Magnetic switches outside a 16 mm air cylinder have to see its piston, and the piston must not scrape the barrel. This rear half of the piston looks after both. From its front face, where it presses on the other half round a 7.5 mm recess, it reaches to 8.1 mm, where a 6 x 7 mm sleeve bears on it. The rod through it is 5.96 mm. It carries a brittle ring magnet, 15 x 9 x 3 mm, next to the other half, and a split guide band, 15.9 x 13.9 x 2.9 mm. A soft ring, 11.2 to 13.8 mm in diameter, stops its rear face. It passes on up to 260 N of thrust. Yearly need: 20,000.

A brittle magnet should carry no thrust, so a hub does. It is 8.8 mm across and 3.1 mm long, which leaves the 3 mm magnet 0.1 mm of glue space along the axis and 0.1 mm all round. The hub's face meets the other half on a ring from 7.5 to 8.8 mm, 16.6 mm², so 260 N gives 16 MPa.

Behind the hub the body is 15.5 mm across, 0.25 mm clear of the barrel. The guide band stands 0.2 mm proud of it per side and touches first. Its groove is 3.15 mm wide with a 13.9 mm floor. The soft ring strikes inside that diameter, on solid metal and not on the thin flange behind the band.

Aluminium does not draw the magnet's field away from the switches. The piece is turned and reamed from bar, then faced on its back so that both clamping faces are square.

The part in OpenSCAD (millimetres):

```openscad
// Piston guide half.

$fn = 96;

BORE = 16;
STROKE = 40;
OVERTRAVEL = 0.4;  // at each end, for a stroke of +1/0; an inner bumper rises by up to half of it as it is pressed in
SHOULDERS = 56.4 + STROKE;
EDGE = 0.2;
CAP_L = 12.5;
SPIGOT_L = 7.7;
BUMPER_PROUD = 1;
PISTON_D = 15.5;
SEAL_HALF_L = 5.1;
HUB_D = 8.8;
HUB_L = 3.1;
WEAR_ID = 13.9;
WEAR_GROOVE_W = 3.15;
WEAR_GROOVE_Z = 4;
ROD_D = 6;
CAP_END = CAP_L + SPIGOT_L;
PISTON_L = SHOULDERS - 2 * (CAP_END + BUMPER_PROUD + OVERTRAVEL) - STROKE;
GUIDE_HALF_L = PISTON_L - SEAL_HALF_L;
eps = 0.01;

// Round piece from the (diameter, z) corners of its half section.
module turned(corners) {
    rotate_extrude()
        polygon([for (c = corners) [c[0] / 2, c[1]]]);
}

// Plain ring or groove.
module band(inner, outer, z, width) {
    turned([[inner, z], [outer, z], [outer, z + width], [inner, z + width]]);
}

difference() {
    union() {
        turned([
            [0, HUB_L],
            [PISTON_D - 2 * EDGE, HUB_L],
            [PISTON_D, HUB_L + EDGE],
            [PISTON_D, GUIDE_HALF_L - EDGE],
            [PISTON_D - 2 * EDGE, GUIDE_HALF_L],
            [0, GUIDE_HALF_L]
        ]);
        cylinder(d = HUB_D, h = HUB_L + eps);  // carries the magnet
    }
    translate([0, 0, -eps])
        cylinder(d = ROD_D, h = GUIDE_HALF_L + 2 * eps);
    band(WEAR_ID, BORE, WEAR_GROOVE_Z, WEAR_GROOVE_W);
}
```
